- Plain bearing in the two-axis pivot of a deburring head. Four to a head, 1,200 a year.
- It stays in a 10 H7 hole in a steel ring, 5.9 mm deep from a flat face and countersunk 0.3 mm there.
- A hardened, ground 8 mm pin turns in it, with 0.03 mm of play.
- Opposite that flat, 1.05 mm away, is the steel face of the next ring. Thrust passes between the two faces. A pair of bushes, one at each end of the axis, should leave 0.1 mm of end play in all.
- Load: 156 N across the pin, or 312 N of thrust on one bush.
- Motion: slow rocking, 4 degrees each way, greased once at assembly and shut off from dust.
- The neighbouring ring slides past the bush when the pivot is put together.

Small rocking movements never build a full film of grease, so the bush has to run half dry on a hard pin. Phosphor bronze does that well. Over the 4.9 mm that the hole backs, 156 / (8 x 4.9) gives 4 MPa.

Thrust needs a face of its own, hence a flange 13 mm across and 1 mm thick. It rests on the flat outside the countersink, a ring of 44 mm², so 312 N makes 7 MPa. The countersink also clears the small fillet that the tool leaves under the flange.

The flange's thickness goes straight into the end play. So bar is turned, drilled and reamed in one chucking, with both faces of the flange cut there.

The body is 10.025 mm, a press fit, and 5.5 mm long, which ends inside the wall. The bore is sized again to 8.03 mm after pressing. A 0.3 mm chamfer on the flange guides the next ring over it.

The part in build123d (millimetres):

```python
"""Pivot bush."""

import math
from build123d import *

class Round(float):
    """In a turned outline: this corner is rounded. A plain number there is a chamfer."""


class Dome(float):
    """In a turned outline: the point is reached along a sphere of this radius."""


def sin(angle):
    return math.sin(math.radians(angle))


def tan(angle):
    return math.tan(math.radians(angle))


PRESS = 0.025  # H7/s6 of bushes
EDGE = 0.3
PIN_D = 8
PIVOT_PLAY = 0.03  # of a pin in its bush
PIVOT_BUSH_D, PIVOT_BUSH_L, THRUST_D, THRUST_T = 10, 5.5, 13, 1
PIVOT_BUSH_OUT = [(PIVOT_BUSH_D + PRESS, -PIVOT_BUSH_L, EDGE), (PIVOT_BUSH_D + PRESS, 0), (THRUST_D, 0), (THRUST_D, THRUST_T, EDGE)]
PIVOT_BUSH_IN = [(PIN_D + PIVOT_PLAY, -PIVOT_BUSH_L), (PIN_D + PIVOT_PLAY, THRUST_T, EDGE)]  # sized again after pressing


def chain(points, inside=False):
    """A turned outline (diameter, z) with its corners worked in, from face to face: (radius, z, the centre of the arc that ends here)."""
    corners = [Vector(p[0] / 2, p[1]) for p in points]
    face = Vector(9 if inside else -9, 0)
    around, nodes = [corners[0] + face, *corners, corners[-1] + face], []
    for before, at, after, point in zip(around, around[1:], around[2:], points):
        how = point[2] if len(point) > 2 else 0
        a, b = (before - at).normalized(), (after - at).normalized()
        if isinstance(how, Dome):
            rise = math.sqrt(how**2 - at.X**2)
            centre = min((at.Y - rise, at.Y + rise), key=lambda z: abs(math.hypot(before.X, before.Y - z) - how))
            nodes.append((at, Vector(0, centre)))
        elif isinstance(how, Round):
            half = a.get_angle(b) / 2
            nodes += [(at + a * how / tan(half), None), (at + b * how / tan(half), at + (a + b).normalized() * how / sin(half))]
        else:
            nodes += [(at + a * how, None), (at + b * how, None)] if how else [(at, None)]
    return [(p.X, p.Y, c and (c.X, c.Y)) for p, c in nodes]


def section(outside, inside=None):
    """The half section between two turned outlines, to revolve about z."""
    sides = chain(outside), chain(inside or [(0, outside[0][1]), (0, outside[-1][1])], inside=True)
    edges = []
    for nodes in sides:
        for (r0, z0, _), (r1, z1, centre) in zip(nodes, nodes[1:]):
            a, b = Vector(r0, 0, z0), Vector(r1, 0, z1)
            if centre:
                c = Vector(centre[0], 0, centre[1])
                edges.append(Edge.make_three_point_arc(a, c + (a + b - c * 2).normalized() * (a - c).length, b))
            elif (a - b).length > 1e-6:
                edges.append(Edge.make_line(a, b))
    for end in (0, -1):
        a, b = (Vector(nodes[end][0], 0, nodes[end][1]) for nodes in sides)
        if (a - b).length > 1e-6:
            edges.append(Edge.make_line(a, b))
    return Face(Wire.combine(edges)[0])


with BuildPart() as bush:
    revolve(section(PIVOT_BUSH_OUT, PIVOT_BUSH_IN), Axis.Z)

result = bush.part
```
